A brace is wanted between the base plate of a robot's hand and the 10 mm upright wall on it, 120 a year. Let y count back from the wall's front and z up from the base. The wall's rear face is at y = 10 and holds the brace by M4 screws at z = 9, 160 and 275; the base holds it by M4 screws at y = 72 and 130. A box of cables hangs on the outer side, on M4 screws at y = 107 and 141, z = 74, and the wires of five cables, three from each, pass through between them. A sheet cover closes the back, with M3 screws into the brace's edge at z = 25 and 85, and one in its top at y = 45. A tipping pod can load the wall with 8.6 N m, of which this brace takes half.

The brace is loaded in its own plane, so a plate is enough. It is milled from 8 mm 6061 with foot and front square to each other, which keeps the wall upright. An M4 thread in an 8 mm edge leaves 2 mm on each side.

The foot runs back to y = 150, so that both base screws and the cable box find metal. The back rises straight to z = 110 and then slopes forward to y = 75 at the top, z = 326. These edges also shape the sheet cover, whose M3 threads they carry.

The wires pass through one 18 mm hole at y = 124, z = 74. The box's two screws go through plain 4.5 mm holes from inside. With only 4.3 N m to carry, stress doesn't decide any size.

CAD program (CadQuery, mm):

```python
"""Right cheek."""

import cadquery as cq


def grid(firsts, seconds):
    return [(a, b) for a in firsts for b in seconds]


PITCH = {3: 0.5, 4: 0.7, 5: 0.8, 6: 1, 8: 1.25, 12: 1.75}
CLEARANCE = {3: 3.4, 4: 4.5, 5: 5.5, 6: 6.6, 8: 9}
UPRIGHT_T = 10
CHEEK_T = 8
CHEEK = [(UPRIGHT_T, 0), (150, 0), (150, 110), (75, 326), (UPRIGHT_T, 326)]
CHEEK_R = 3
CHEEK_FOOT_YS, CHEEK_FRONT_ZS, FOOT_SCREW_Z = (72, 130), (160, 275), 9
CASE_BACK_ZS = (25, 85)
CASE_TOP_Y = 45
CBOX_SCREWS, CBOX_PORT, CBOX_PORT_D = grid((107, 141), [74]), (124, 74), 18


def drill(face, points, d, depth):
    """Cutters going into the part from a workplane that faces out of it."""
    return face.pushPoints(points).circle(d / 2).extrude(-depth)


def tap(face, points, m, depth):
    thread = drill(face, points, m, depth)
    pilot = drill(face, points, round(m - PITCH[m], 1), depth + 3 * PITCH[m])
    return thread.union(pilot)


def cheek():
    rear, roof = CHEEK[1][0], CHEEK[-1][1]
    plate = cq.Workplane("YZ").polyline(CHEEK).close().extrude(CHEEK_T / 2, both=True)
    for y, z in CHEEK[2:4]:
        plate = plate.edges(cq.selectors.NearestToPointSelector((0, y, z))).fillet(CHEEK_R)

    front = cq.Workplane("XZ", origin=(0, UPRIGHT_T, 0))
    under = cq.Workplane("YX")
    back = cq.Workplane("ZX", origin=(0, rear, 0))
    top = cq.Workplane("XY", origin=(0, 0, roof))
    return (
        plate
        .cut(tap(front, grid([0], (FOOT_SCREW_Z, *CHEEK_FRONT_ZS)), 4, 12))
        .cut(tap(under, grid(CHEEK_FOOT_YS, [0]), 4, 11))
        .cut(tap(back, grid(CASE_BACK_ZS, [0]), 3, 8))
        .cut(tap(top, [(0, CASE_TOP_Y)], 3, 8))
    )


side = cq.Workplane("YZ", origin=(CHEEK_T / 2, 0, 0))
result = (
    cheek()
    .cut(drill(side, CBOX_SCREWS, CLEARANCE[4], CHEEK_T))
    .cut(drill(side, [CBOX_PORT], CBOX_PORT_D, CHEEK_T))
)
```
